A coil spring presses a robot's wheel arm down. Its upper end needs an adjustable seat that also limits how far the arm can rise. Datum: the top of the arm's web at mid travel, on the axis of an upright M10 bolt that passes through arm and spring.

- Spring: 30 mm outside, 24.4 mm inside, 70 mm long as fitted, standing on the datum; 56 N.
- Preload is set by hand on the bolt and then locked with a nut from above.
- Bump stop: a rubber ring 22 mm across and 8 mm thick, bonded on, its lower face 15 mm above the datum.
- Arm: swings 5° up and down about a pivot 159 mm ahead of the bolt and 34 mm below the datum.
- Load on the rubber: up to 330 N.
- Indoors, some floor dust.
- Two per robot, 400 a year.

One turned piece can do all three jobs: seat the spring, guide it and carry the rubber. A 34 mm flange, 4 mm thick, covers the 30 mm spring. Below it a 23 mm spigot runs down inside the coils with 0.7 mm to spare all round at mid travel. At full rise the arm's web has moved 159 × (1 − cos 5°) + 34 × sin 5° = 3.6 mm toward the pivot, so the spring's foot must slide on the web and its coils rub on the spigot; look for wear there at service. The flange's underside is at 70 mm and the rubber's upper face at 23 mm, so the spigot is 47 mm long.

The loads are small: 330 N on the spigot's end face is about 1 MPa. So I use 6061-T6 bar, which turns quickly and needs no plating here.

Only the top 18 mm is threaded M10. That is ample for the load and spares a 51 mm deep tapping; the rest is bored to 11 mm and clears the bolt. Two 3 mm holes in the flange, 28 mm apart, take a pin spanner for setting the preload. The rubber moves with the cap, 1.5 mm a turn, so the stop is 15 mm above the datum only while the spring is 70 mm long. It is turned in two set-ups.

The model, in CadQuery:

```python
"""Spring cap. Screwed down its bolt, it sets the preload; its spigot guides the spring and carries the bump stop.

The origin is on the bolt's axis at the flange's underside, 70 mm above the brief's datum. Sizes ending in _Z are heights above the floor."""

import math
import cadquery as cq

SIDES = (1, -1)
CLEAR = {3: 3.4, 4: 4.5, 5: 5.5, 6: 6.6, 8: 9, 10: 11}  # ISO 273 clearance holes


def pair(x, y):
    return [(s * x, y) for s in SIDES]


def cos(angle):
    return math.cos(math.radians(angle))


def tan(angle):
    return math.tan(math.radians(angle))


WHEEL_D = 168
AXLE_Z = WHEEL_D / 2
AXLE_FLATS = 12
ARM_T = 4
ARM_REACH = 114
TRAVEL = 10
PIVOT_Z = 60  # low and far ahead, so that driving and braking change the tyre's load little
ARM_SWING = round(math.degrees(math.asin(TRAVEL / ARM_REACH)), 1)
WEB_Z = AXLE_Z + AXLE_FLATS / 2  # the underside of the arm's web
WEB_RISE = WEB_Z - PIVOT_Z
SPRING_Y = 45
SPRING_L = 70
SPRING_REACH, SPRING_Z = ARM_REACH + SPRING_Y, WEB_Z + ARM_T
BUFFER_D, BUFFER_T, SPRING_BOLT = 22, 8, 10
BUFFER_SWEEP = (SPRING_REACH + BUFFER_D / 2) * tan(ARM_SWING)
BUMP_Z = round(PIVOT_Z + BUFFER_SWEEP + (WEB_RISE + ARM_T) / cos(ARM_SWING), 1)
CAP_D, CAP_T, CAP_SPIGOT, CAP_THREAD, CAP_PINS, CAP_PIN = 34, 4, 23, 18, pair(14, 0), 3
CAP_L = SPRING_Z + SPRING_L - BUMP_Z - BUFFER_T

cap = (
    cq.Workplane("XY")
    .circle(CAP_D / 2)
    .extrude(CAP_T)
    .faces("<Z")
    .workplane()
    .circle(CAP_SPIGOT / 2)
    .extrude(CAP_L)
    .faces("<Z or >Z")
    .edges()
    .chamfer(0.5)
    .faces(">Z")
    .workplane()
    .hole(SPRING_BOLT)
    .pushPoints(CAP_PINS)
    .hole(CAP_PIN)  # for a pin spanner
    .faces("<Z")
    .workplane()
    .hole(CLEAR[SPRING_BOLT], CAP_L + CAP_T - CAP_THREAD)
)

result = cap
```
